Twenty times a year we need the outer skin of a flat air pouch that swells between a fixed tray and a robot's leg, and that leaks steadily, so that it holds about 44 kPa at 36 normal litres a minute and empties by itself; the peak is 90 kPa. From the tray's root, x outward, the tray runs to x = 76 with 4 mm pegs at x = 71, y = ±22, has air grooves, 3 mm wide, at y = 0 and -10 from x = 2 to 51, and is tied round at x = 8, where 48 mm of width is free. The leg hinges 14 mm below the tray's face and falls away by 11 degrees; its stem, 9.9 mm across, passes through the pouch's tail 24 mm out, before a 12 mm flange, 2.5 mm thick, from which a rib slopes down to the 6.5 mm high leg at 52 mm out, and the inner skin is sealed to this one.

I cut it by laser from 0.15 mm polypropylene, which heat-seals to an inner film of the same outline. It is sealed flat and folded afterwards. Swollen to a tube of 16 mm radius, the film sees 0.09 × 16 / 0.15 = 9.6 MPa.

The film is 60 mm wide: a 50 mm chamber and a 5 mm seam on each side. It runs in along the tray, folds at the root, where it narrows to 48 mm for the tie, runs out over the leg and comes back to a tail. The tail's 10.5 mm hole passes the stem but not the flange. Two 4.5 mm holes hang the other end on the pegs.

Twelve vents set the leak. Full 1.3 mm holes would open 15.9 mm² and hold only about 2 kPa, so each is a half-round slit, 0.15 mm wide: 3.5 mm² in all. Six face the tray's grooves and six lie beside the leg, 15, 20 and 25 mm out and 15 mm to each side of its axis. The film's own returning end is cut down to 24 mm wide from the chamber's end seam, 37 mm out, to the tip, so it passes 15 - 12 - 0.65 = 2.35 mm beside these vents. Left 60 mm wide, with the vents 15, 25 and 35 mm out, it would lie only 0.5 and 1.6 mm below four of them and could cover them as the pouch swells. The other eight, 2.3 mm² in all, would then hold about 100 kPa at the same flow, not 44, and that is over the peak. The narrow end still has 6.75 mm of film on each side of the tail's hole. I ask the inner film's designer for the same cut, 24 mm wide from 37 mm out to the tip, since that film comes back under the vents with this one.

The part in CadQuery (millimetres):

```python
"""Pouch outer film, folded as it hangs: x = 0 is the tray's root, z = 12 the tray's face, and the leg, here called the tube, lies below.
It has all twelve vents: six face the tray's grooves, six lie beside the tube, clear of the film's own returning end, which is narrow."""

import math
import cadquery as cq


def sin(degrees):
    return math.sin(math.radians(degrees))


def cos(degrees):
    return math.cos(math.radians(degrees))


BODY_H = 24
BODY_TOP = BODY_H / 2
TRAY_L = 76
PEG_HOLE = 4.5
PEG_X = 71
PEG_Y = 22
HINGE_Z = -2  # the leg's hinge, 14 mm below the tray's face
REST = 11
SLEEVE_END = 24
FLANGE_D, FLANGE_T = 12, 2.5
BAR_H = 6.5
FILM = 0.15
POUCH_T = 2 * FILM
SEGMENT_L, SEGMENT_W, MARGIN = 70, 50, 5
POUCH_W = SEGMENT_W + 2 * MARGIN
WAIST_W, WAIST_L, WAIST_FLARE = 48, 12, 7
FOLD_X = TRAY_L - SEGMENT_L
LIES, RETURN_X = 7, 52  # the second segment runs out this far above the tube's axis, and turns back here toward the flange
FLANGE_X = SLEEVE_END + POUCH_T
RIB_SLOPE = math.degrees(math.atan2((FLANGE_D - BAR_H) / 2, RETURN_X - FLANGE_X - FLANGE_T))  # of the rib on the tube that it comes back on
TAIL_R, TAIL, TAIL_CORNER, TAIL_HOLE = 0.7, 12, 6, 10.5
TAIL_W, TAIL_X, TAIL_NOTCH_R = 24, 37, 3  # the returning end is this narrow from the chamber's end seam to its tip, so that it can't cover a vent; round notches don't tear
VENT_D, VENT_PITCH = 1.3, 10
VENT_SLIT = 0.15  # each vent is cut half round, and its chad hangs on as under a blunt punch; the slit meters the air
TRAY_VENT_X, TRAY_VENT_ROWS = 35, (0, -VENT_PITCH)  # the first segment's two rows of three, each under a groove in the tray
LEG_VENT_X, LEG_VENT_PITCH, LEG_VENT_ROWS = 20, 5, (15, -15)  # the second segment's, on both sides of the tube and of the returning end
PLUG_T = 6
SWING = cq.Location((0, 0, HINGE_Z), (0, 1, 0), REST)
PEGS = [(PEG_X, y, BODY_TOP) for y in (PEG_Y, -PEG_Y)]
PEG_L = POUCH_T + PLUG_T
FOLD_R = (FOLD_X * sin(REST) + (BODY_TOP - HINGE_Z) * cos(REST) - LIES) / (1 + cos(REST))
FOLD_END = (SWING.inverse * cq.Location((FOLD_X, 0, BODY_TOP - FOLD_R))).toTuple()[0][0]  # along the tube
TURN_R = (LIES - BAR_H / 2 - POUCH_T * cos(RIB_SLOPE)) / (1 + cos(RIB_SLOPE))


def zigzag():
    """The outer film's outer face from the inlet's end to the tail: (straight, radius, turn); left turns are positive, with X to the right and Z up."""
    tail_r = TAIL_R + POUCH_T
    turn_start = RETURN_X + (TURN_R + POUCH_T) * sin(RIB_SLOPE)
    back = (RETURN_X - TAIL_R * sin(RIB_SLOPE) - FLANGE_X - TAIL_R) / cos(RIB_SLOPE)
    tail_start = BAR_H / 2 + back * sin(RIB_SLOPE) - TAIL_R * cos(RIB_SLOPE)
    return [(TRAY_L - FOLD_X, FOLD_R, 180 - REST), (turn_start - FOLD_END, TURN_R, -180 - RIB_SLOPE), (back, tail_r, 90 + RIB_SLOPE), (tail_start + TAIL, 0, 0)]


def layer(depth):
    """One film, depth inside the outer face: its start (x, z) and its runs (straight, inner radius, turn)."""
    return (TRAY_L, BODY_TOP - depth), [(length, radius - depth - FILM if turn > 0 else radius + depth if turn else 0, turn) for length, radius, turn in zigzag()]


OUTER_FILM = layer(0)


def folded(start, runs):
    """The edge view of a folded film, on the XZ plane."""
    at, heading, near, far = cq.Vector(*start), 180, [], []
    for length, radius, turn in runs:
        way, left = cq.Vector(cos(heading), sin(heading)), cq.Vector(-sin(heading), cos(heading))
        end = at + way * length
        near.append((at, end))
        far.append((at + left * FILM, end + left * FILM))
        at = end
        if turn:
            reach = radius + FILM if turn > 0 else -radius
            centre = at + left * reach
            lefts = [cq.Vector(-sin(heading + turn * k / 2), cos(heading + turn * k / 2)) for k in range(3)]
            near.append(tuple(centre - side * reach for side in lefts))
            far.append(tuple(centre - side * (reach - FILM) for side in lefts))
            at, heading = near[-1][-1], heading + turn
    edge_view = cq.Workplane("XZ").moveTo(near[0][0].x, near[0][0].y)
    across = (near[-1][-1], far[-1][-1])
    for _, *points in (*near, across, *(run[::-1] for run in reversed(far))):
        if len(points) == 1:
            edge_view = edge_view.lineTo(points[0].x, points[0].y)
        else:
            edge_view = edge_view.threePointArc(*points)
    return edge_view.close()


WAIST = [(0, WAIST_W / 2), (WAIST_L, WAIST_W / 2), (WAIST_L + WAIST_FLARE, POUCH_W / 2)]


def pouch_film(start, runs):
    film = folded(start, runs).extrude(POUCH_W / 2, both=True)
    waist = (
        cq.Workplane("XY", origin=(0, 0, BODY_TOP))
        .polyline([*WAIST, (0, POUCH_W / 2)])
        .close()
        .extrude(-BODY_TOP)
    )
    film = film.cut(waist).cut(waist.mirror("XZ"))
    # narrows the returning end, just below the second segment
    notches = (
        cq.Workplane("XY", origin=(TAIL_X / 2, 0, LIES - POUCH_T - TAIL))
        .rarray(1, TAIL_W + POUCH_W, 1, 2)
        .box(TAIL_X, POUCH_W, 2 * TAIL)
        .edges("|Z")
        .fillet(TAIL_NOTCH_R)
    )
    tip = (
        cq.Workplane("XY", origin=(SLEEVE_END, 0, -TAIL + 2 * TAIL_CORNER))
        .box(4 * POUCH_T, TAIL_W, 4 * TAIL_CORNER)
        .edges("|X")
        .fillet(TAIL_CORNER)
    )
    corners = (
        cq.Workplane("XY", origin=(SLEEVE_END, 0, -TAIL + TAIL_CORNER / 2))
        .box(4 * POUCH_T, 2 * POUCH_W, TAIL_CORNER)
        .cut(tip)
    )
    hole = (
        cq.Workplane("YZ", origin=(SLEEVE_END, 0, 0))
        .circle(TAIL_HOLE / 2)
        .extrude(2 * POUCH_T, both=True)
    )
    for tool in (notches, corners, hole):
        film = film.cut(tool.val().moved(SWING))
    pegs = cq.Workplane("XY").pushPoints(PEGS).circle(PEG_HOLE / 2).extrude(PEG_L / 2, both=True)
    return film.cut(pegs)


TRAY_VENTS = [(TRAY_VENT_X + k * VENT_PITCH, y) for y in TRAY_VENT_ROWS for k in (-1, 0, 1)]
LEG_VENTS = [(LEG_VENT_X + k * LEG_VENT_PITCH, y) for y in LEG_VENT_ROWS for k in (-1, 0, 1)]

slit_r = (VENT_D - VENT_SLIT) / 2
outer_r, inner_r = slit_r + VENT_SLIT / 2, slit_r - VENT_SLIT / 2
slit = (
    cq.Workplane("XY")
    .moveTo(outer_r, 0)
    .threePointArc((0, outer_r), (-outer_r, 0))
    .threePointArc((-slit_r, -VENT_SLIT / 2), (-inner_r, 0))
    .threePointArc((0, inner_r), (inner_r, 0))
    .threePointArc((slit_r, -VENT_SLIT / 2), (outer_r, 0))
    .close()
    .extrude(POUCH_T, both=True)
    .val()
)

film = pouch_film(*OUTER_FILM)
for face, vents in ((cq.Location((0, 0, BODY_TOP)), TRAY_VENTS), (SWING * cq.Location((0, 0, LIES)), LEG_VENTS)):
    slits = cq.Workplane(cq.Plane(face)).pushPoints(vents).eachpoint(lambda at: slit.moved(at), True)
    film = film.cut(slits)

result = film
```
